Design the rim for a robot's driven wheel; we need 1,000 a year. It carries a rubber tyre, 125 mm outside and 32 mm wide, that is moulded and bonded directly onto a 102 mm seat.

The datum is the hub's flange face, with outward positive. The hub has a 30 mm spigot standing out from that face, and a flange 56 mm in diameter and 6 mm thick behind it, with five M5 threads on a 44 mm circle. The tyre's middle plane is at +2.5 mm. Screw heads on the suspension arm reach to -15.6 mm, and the robot's skirt comes in to +23 mm.

The wheel carries up to 490 N and passes 18 N m. The tyre must not creep round or walk sideways off the rim, even if part of the bond fails. Indoor floors, with some dust and moisture from cleaning.

The flange lies within the width of the tyre, so the rim must be hollow on that side. I turn it from 6061-T6, dished from both faces down to a 6 mm web; the inner dish swallows the flange. The rim's inner edge then ends at -13.5 mm, 2.1 mm short of the screw heads. At 1,000 a year turning needs no casting tool.

The 30 mm bore centres the rim on the spigot, and five 5.5 mm holes take the screws.

At 18 N m the bond carries 353 N over about 10,250 mm², only 0.03 MPa. Against sideways walking there are two grooves, 6 mm wide and 2 mm deep, 8 mm either side of the middle, which the rubber fills. About 5 mm of metal stays under them. The dish walls slope outward to the mouth. The seat is left bare for primer, while the rest is anodised.

CAD program (FreeCAD, mm):

```python
"""Wheel rim. z = 0 is the tyre's middle plane and +z points outward, so the hub's flange face lies at z = -2.5.
TRACK / 2 and RIM_WEB are measured from the middle of the robot."""

import math

import FreeCAD as App
import Part
from FreeCAD import Vector

CORNERS = [(1, 1), (-1, 1), (-1, -1), (1, -1)]
CLEAR = {3: 3.4, 4: 4.5, 5: 5.5, 6: 6.6}
WHEEL_W = 32
TRACK = 445
RIM_D, RIM_DISH, RIM_WEB = 102, 90, (220, 226)
RIM_GROOVE = (8, 6, 2)  # from the middle plane, width and depth of the two grooves that key the tyre
HUB_D = 30
HUB_PCD = 44
HUB_SCREWS = 5


def half_section(points):
    """Radius and height of a round piece, to be revolved about z."""
    corners = [Vector(r, 0, z) for r, z in points]
    return Part.Face(Part.makePolygon(corners + corners[:1]))


def revolve(section):
    return section.revolve(Vector(0, 0, 0), Vector(0, 0, 1), 360)


def grid(length, width, x=0, y=0):
    return [(x + a * length / 2, y + b * width / 2) for a, b in CORNERS]


def rim_dish(side):
    """The hollow of one face, from its mouth to the centre bore, with that face up."""
    top, floor = WHEEL_W / 2, side * (RIM_WEB[side > 0] - TRACK / 2)
    return [(RIM_DISH / 2 + 1, top), (RIM_DISH / 2, top - 1), (RIM_DISH / 2 - 2, floor + 5), (RIM_DISH / 2 - 10, floor), (HUB_D / 2 + 0.8, floor), (HUB_D / 2, floor - 0.8)]


def rim_grooves():
    middle, width, depth = RIM_GROOVE
    return [half_section(grid(2 * depth, width, RIM_D / 2, s * middle)) for s in (-1, 1)]


rim = revolve(half_section([(RIM_D / 2, WHEEL_W / 2), *rim_dish(1), *[(r, -z) for r, z in rim_dish(-1)[::-1]], (RIM_D / 2, -WHEEL_W / 2)]))
for groove in rim_grooves():
    rim = rim.cut(revolve(groove))
for i in range(HUB_SCREWS):
    angle = 2 * math.pi * i / HUB_SCREWS
    base = Vector(HUB_PCD / 2 * math.cos(angle), HUB_PCD / 2 * math.sin(angle), -WHEEL_W / 2)
    rim = rim.cut(Part.makeCylinder(CLEAR[5] / 2, WHEEL_W, base))

result = rim
Part.show(result)
```
